Offcuts of wood, acrylic and leather, some still hot, fall from the bed of a laser cutter into two trays, which the operator pulls out through the front doors every day; we need 600 trays a year. Measured from two rear stops on the cabinet's flat floor, a tray slides between guides 704 mm apart and 20 mm high, the closed doors leave 640 mm of length, and the chute's outlet lies 30 to 230 mm ahead of the stops, with its lips 70.8 mm above the floor. An unguarded lift chain crosses 93 mm above the floor with its front edge 464 mm ahead of the stops, so the hand has to grip well in front of it; allow 25 kg a tray, half of a 50 kg bed load cut to scrap.

Hot offcuts rule out a plastic bin, so the tray is 1.2 mm DC01 steel, laser-cut and folded from one blank. It needs no mould and no welding: the four walls stop 2.9 mm short of the corners, which leaves the folds free of each other.

At 700 mm wide it has 2 mm of play on each side between the guides. The walls are 65 mm high and pass 5.8 mm under the chute's lips, so little can fall outside.

The length of 540 mm is set by the chain. It puts the front wall 540 − 464 = 76 mm ahead of the chain, and the fingers stay in front of it.

The grip is a slot of 100 x 22 mm, with 11 mm of steel left above it. Both end walls have one, so the tray can be carried with two hands and goes back either way round. A full tray weighs 25 + 5 = 30 kg, a load for two people, and puts 15 kg on each slot, where a bare 1.2 mm edge can cut the fingers. So each slot has a lip of 76 x 10 mm, left on its upper edge and folded flat against the inside of the wall. The fingers bear on the round fold, which is 2.4 mm thick and leaves them 22 − 1.2 = 20.8 mm of height. A small press tool folds the lips while the blank is still flat, and all other edges are deburred.

CAD program (FreeCAD, mm):

```python
"""Scrap tray, drawn upside down: its underside lies on z = 0 and its walls reach down to z = -65.

The origin is the middle of the underside; either end, at y = 270 or y = -270, can go against the rear stops.
All edges are deburred.
"""

import FreeCAD as App
import Part
from FreeCAD import Vector

LINING = 1.2  # sheet thickness
SCRAP_TRAY = (700, 540, 65)


def slots(length, width, x, z, start, end):
    """A slot along X, extruded along Y from start to end."""
    r = width / 2
    c = length / 2 - r
    top_left, top_right = Vector(x - c, start, z + r), Vector(x + c, start, z + r)
    bottom_left, bottom_right = Vector(x - c, start, z - r), Vector(x + c, start, z - r)
    wire = Part.Wire([
        Part.LineSegment(bottom_left, bottom_right).toShape(),
        Part.Arc(bottom_right, Vector(x + c + r, start, z), top_right).toShape(),
        Part.LineSegment(top_right, top_left).toShape(),
        Part.Arc(top_left, Vector(x - c - r, start, z), bottom_left).toShape(),
    ])
    return Part.Face(wire).extrude(Vector(0, end - start, 0))


def folded_lip(width, height, y, z, t):
    """A lip along X on a slot's edge at z, folded flat against the wall's inside face at y."""
    x = -width / 2
    fold_inside, fold_outside = Vector(x, y - t, z), Vector(x, y + t, z)
    root = Vector(x, y, z)
    tip_at_wall, tip_inside = Vector(x, y, z - height), Vector(x, y - t, z - height)
    wire = Part.Wire([
        Part.Arc(fold_inside, Vector(x, y, z + t), fold_outside).toShape(),
        Part.LineSegment(fold_outside, root).toShape(),
        Part.LineSegment(root, tip_at_wall).toShape(),
        Part.LineSegment(tip_at_wall, tip_inside).toShape(),
        Part.LineSegment(tip_inside, fold_inside).toShape(),
    ])
    return Part.Face(wire).extrude(Vector(width, 0, 0))


def rounded_block(width, length, bottom, top, radius):
    """A block centred on the Z axis, with its two top edges along Y rounded."""
    block = Part.makeBox(width, length, top - bottom, Vector(-width / 2, -length / 2, bottom))
    edges = [
        e for e in block.Edges
        if abs(e.CenterOfMass.z - top) < 1e-6 and abs(abs(e.CenterOfMass.x) - width / 2) < 1e-6
    ]
    return block.makeFillet(radius, edges)


def folded(width, length, depth, t):
    """A sheet along Y with two flanges folded down; every bend has an inside radius of one thickness."""
    outside = rounded_block(width, length, -depth, 0, 2 * t)
    inside = rounded_block(width - 2 * t, length + 2, -depth - 1, -t, t)
    return outside.cut(inside)


def pan(width, height, depth, t):
    """A sheet with its face on z = 0 and four flanges folded down, relieved at the corners."""
    relief = 2 * t + 0.5
    sides = folded(width, height - 2 * relief, depth, t)
    ends = folded(height, width - 2 * relief, depth, t).rotated(Vector(0, 0, 0), Vector(0, 0, 1), 90)
    return sides.fuse(ends).removeSplitter()


def make_scrap_tray():
    width, length, depth = SCRAP_TRAY
    part = pan(width, length, depth, LINING)
    part = part.cut(slots(100, 22, 0, 22 - depth, -length, length))  # finger slots
    lip = folded_lip(76, 10, length / 2 - LINING, 11 - depth, LINING)  # on the edge that the fingers lift by
    return part.fuse(lip).fuse(lip.rotated(Vector(0, 0, 0), Vector(0, 0, 1), 180))


result = make_scrap_tray()
Part.show(result)
```
